- Drives a robot's first joint from a 2 kW servo motor.
- Motor shaft: 22 mm, with a shoulder 10 mm from the motor's face, its end at 47 mm, a 6 mm key and an M6 thread in the end.
- Wheel: module 2, 20°, 84 teeth, tempered steel at 30 HRC, teeth cut 0.09 mm thin. It lies 30 to 46 mm from the motor's face, with its axis 108 mm away. Ratio 3.5 to 1.
- Motor and pinion go in together through a 58 mm hole.
- Peak torque 13.3 N m, both ways; up to 4,600 rpm; grease.
- The axes can come 0.15 mm closer than nominal.
- Quantity: 400 a year.

With 24 teeth the pinion measures 52 mm over the tips and passes the 58 mm hole with 3 mm all round.

Each of its teeth works 3.5 times as often as one of the wheel's, so it gets the harder surface: 16MnCr5, hobbed and case hardened. The bore is ground after that, because the quench moves it. Teeth 0.09 mm thin, like the wheel's, keep the mesh from closing when the axes come together.

The toothed part is 19 mm wide and covers the wheel's 16 with 1.5 mm to spare at each end, so small errors in height don't matter. Behind it a 36 mm hub reaches back to the shaft's shoulder. It is thinner than the 43 mm root circle, so the hob runs out freely.

The whole is 37.5 mm long and stands 0.5 mm past the shaft's end. An end washer therefore clamps the pinion and not the shaft. A broached keyway carries the torque.

The part in CadQuery (millimetres):

```python
"""Turret pinion. z = 0 is the hub's end on the shaft's shoulder, 10 mm from the motor's face; z points away from the motor."""

import math
import cadquery as cq

LEAD = 0.5
MOTOR_SHAFT, MOTOR_REACH = 22, 47
GEAR_MODULE = 2
PINION_TEETH = 24
BACKLASH = 0.09
PINION_HUB, PINION_WIDTH, SHAFT_SHOULDER, KEY, KEY_HIGH = 36, 19, 10, 6, 2.8  # DIN 6885 key


def polar(r, angle):
    return r * math.cos(angle), r * math.sin(angle)


def tooth_angle(module, teeth, r, backlash=BACKLASH):
    """Half the angle that an involute tooth of 20 degrees spans at radius r."""
    pitch, pressure = module * teeth / 2, math.radians(20)
    roll = math.acos(min(pitch * math.cos(pressure) / r, 1))
    return (math.pi * module / 2 - backlash) / (2 * pitch) + math.tan(pressure) - pressure - math.tan(roll) + roll


def toothed(teeth, flank):
    """A wheel's outline from one flank, given as (radius, half angle) from root to tip."""
    outline = cq.Workplane("XY")
    for k in range(teeth):
        up, down = ([polar(r, math.tau * k / teeth + s * a) for r, a in flank] for s in (-1, 1))
        outline = outline.lineTo(*up[0]) if k else outline.moveTo(*up[0])
        outline = (
            outline.spline(up[1:], includeCurrent=True)
            .lineTo(*down[-1])
            .spline(down[-2::-1], includeCurrent=True)
        )
    return outline.close()


def spur(teeth):
    radii = [GEAR_MODULE * (teeth / 2 + h) for h in (-1.25, -0.8, -0.4, 0, 0.5, 1.03)]
    return toothed(teeth, [(r, tooth_angle(GEAR_MODULE, teeth, r)) for r in radii])


PINION_R = GEAR_MODULE * (PINION_TEETH + 2) / 2
PINION_LENGTH = MOTOR_REACH - SHAFT_SHOULDER + 0.5
PINION_SECTION = [
    (MOTOR_SHAFT / 2, 0),
    (PINION_HUB / 2, 0),
    (PINION_HUB / 2, PINION_LENGTH - PINION_WIDTH),
    (PINION_R, PINION_LENGTH - PINION_WIDTH),
    (PINION_R, PINION_LENGTH),
    (MOTOR_SHAFT / 2, PINION_LENGTH),
]


def make_turret_pinion():
    blank = (
        cq.Workplane("XZ")
        .polyline(PINION_SECTION)
        .close()
        .revolve(360, (0, 0, 0), (0, 1, 0))
        .edges("%CIRCLE")
        .chamfer(LEAD)
    )
    keyway = cq.Workplane("XY").box(MOTOR_SHAFT / 2 + KEY_HIGH, KEY, PINION_LENGTH, centered=(False, True, False))
    return blank.intersect(spur(PINION_TEETH).extrude(PINION_LENGTH)).cut(keyway)


result = make_turret_pinion()
```
